At the end of each arm of a drone sits a white lamp, by which the pilot judges the aircraft's position at dusk. The lens closes its polycarbonate holder, whose rim is 44 mm across and has a rebate inside, 41.8 mm wide and 1.2 mm deep. The LED board's face, 33 mm across, lies 4.4 mm below that rim. Light should leave forward and sideways as an even glow, not as separate points. The joint has to keep out chemical mist and hose water for good, since the lamp is never opened, and the lens takes knocks when arms are folded. 6,000 a year.

An even glow needs a diffusing wall at some distance from the LEDs. The lens is a domed-edge cap, 14 mm high and moulded in opal polycarbonate; its inner face stands about 16 mm above the board. The side wall lights up too, so the lamp shows from beside the arm.

Polycarbonate takes knocks, and being the same plastic as the holder it can be welded to it. A weld does away with screws and a seal. A ring under the rim, 1.1 mm deep and 41.6 mm across, drops into the holder's rebate and centres the lens for welding. If the ring met the rebate's floor flat, nothing would melt first: an ultrasonic weld would take only in patches, and leak. So a pointed ridge runs all round the ring's end, 0.5 mm high and 60° at the tip. The lens then sinks 0.4 mm as the ridge melts, until it sits on the holder's rim. That leaves 0.1 mm under the ring, 0.95 mm wide: a gap of about 0.10 mm² in section, which the ridge's 0.14 mm² fills all round.

The wall is about 2.2 mm between the flutes, which keeps the glow even and avoids sink marks. The sides taper by 3°, and a 5 mm radius rounds the front edge. Sixteen shallow flutes run up the rim. All of it leaves a simple two-part mould, gated at the edge so that no mark lies on the face.

The part in OpenSCAD (millimetres):

```openscad
// Lamp lens. An opal cap with a fluted rim.

$fn = 192;

LAMP_D = 44;
LAMP_H = 14;

LAMP_TONGUE = 1.1;  // the ring's depth
LAMP_RIDGE = 0.5;   // the height of the ridge on its end

r = LAMP_D / 2;
draft = 3;
rim = 5;  // the fillet round the top
ridge = r - 1.675;                // the ridge's radius
half = LAMP_RIDGE * tan(30);      // half its width at the foot

// the centre of the rim's fillet, which touches the top and the drafted side
rim_z = LAMP_H - rim;
rim_r = r - rim_z * tan(draft) - rim / cos(draft);
rim_steps = 32;

LENS_ROOM = [
    [0, LAMP_H - 2.2],
    [r - 4.7, LAMP_H - 2.2],
    [r - 2.7, LAMP_H - 4.4],
    [r - 2.2, 0]
];

// locates it for the weld, in which the ridge melts first
tongue = [
    [r - 2.15, -LAMP_TONGUE],
    [ridge - half, -LAMP_TONGUE],
    [ridge, -LAMP_TONGUE - LAMP_RIDGE],
    [ridge + half, -LAMP_TONGUE],
    [r - 1.2, -LAMP_TONGUE],
    [r - 1.15, 0]
];

outside = [
    [r, 0],
    for (i = [0 : rim_steps])
        let (a = draft + (90 - draft) * i / rim_steps)
            [rim_r + rim * cos(a), rim_z + rim * sin(a)],
    [0, LAMP_H]
];

// A cone that narrows by its draft from d at its foot.
module peg(d, length, draft = 0) {
    cylinder(h = length, r1 = d / 2, r2 = d / 2 - length * tan(draft));
}

difference() {
    rotate_extrude()
        polygon(concat(LENS_ROOM, tongue, outside));

    // flutes
    for (k = [0 : 15])
        rotate([0, 0, k * 22.5])
            translate([r + 1.5, 0, 3])
                peg(4, LAMP_H + 4, -5);
}
```
